- Sits under a gripper's frame and takes the four screws that clamp an adjustable bracket on top.
- Datum: frame's underside, midway between two parallel slots; x along the slots.
- Frame: 10 mm thick; slots 6 mm wide at y ±11.
- Screws: M5 from above at x ±11.5, y ±11. Two end 10 mm below the frame's underside, two end 9 mm below. Each pulls up to 2700 N.
- It slides along the slots with the screws loose. At one end of its travel a wall stands at x 19.5.
- The screws already let the bracket turn by 0.5°; the total must stay within 1°.
- The fitter has no free hand to hold it: it lies on the bench while the frame is lowered over it, and must stay in place.
- 160 a year, dry indoor use.

One plate with four threads replaces four loose nuts, and two keys on its top face do the rest. They drop into the frame's slots, so the plate stays put during assembly and can't turn when the screws are loosened. Each key is 5.9 mm wide and 16 mm long: 0.1 mm of play over 16 mm is 0.36°, which with the screws' 0.5° stays under 1°. A longer key would soon meet the screws, whose edges start at x 9; these end at 8. The keys stand 4 mm high, with 0.5 mm chamfers to find the slots.

At 10 mm thick, the plate gives two of the screws 9 mm of thread, and the other two end flush. A plan of 35 × 34 mm leaves 3.5 mm outside each thread and stops 2 mm short of the wall.

It is milled from 6061 bar. Keys and threads are cut from one zero, since their relation is what counts, and the plate is then tumbled.

The part in CadQuery (millimetres):

```python
"""Nut plate. Takes a bracket's four screws under the frame, with a key in each of the frame's two slots; z = 0 bears on the frame."""

import cadquery as cq

M5 = (5, 0.8, 4.2, 5.5, 8.5, 5, 4)
LEAD_IN = 0.3
SLIP = 0.05  # play on each side of a key in its slot
FRAME_SLOT_W, SLOT_PITCH = 6, 22
MOUNT_Y = 11.5
NUT_PLATE_L, NUT_PLATE_W, NUT_PLATE_T = 35, 34, 10
KEY_L, KEY_W, KEY_H, KEY_CHAMFER = 16, FRAME_SLOT_W - 2 * SLIP, 4, 0.5

plate = (
    cq.Workplane("XY")
    .rect(NUT_PLATE_L, NUT_PLATE_W)
    .extrude(-NUT_PLATE_T)
    .rarray(2 * MOUNT_Y, SLOT_PITCH, 2, 2)
    .cskHole(M5[0], M5[0] + 2 * LEAD_IN, 90)
)

keys = (
    cq.Workplane("XY")
    .rarray(1, SLOT_PITCH, 1, 2)
    .rect(KEY_L, KEY_W)
    .extrude(KEY_H)
    .faces(">Z")
    .edges()
    .chamfer(KEY_CHAMFER)
)

result = plate.union(keys)
```
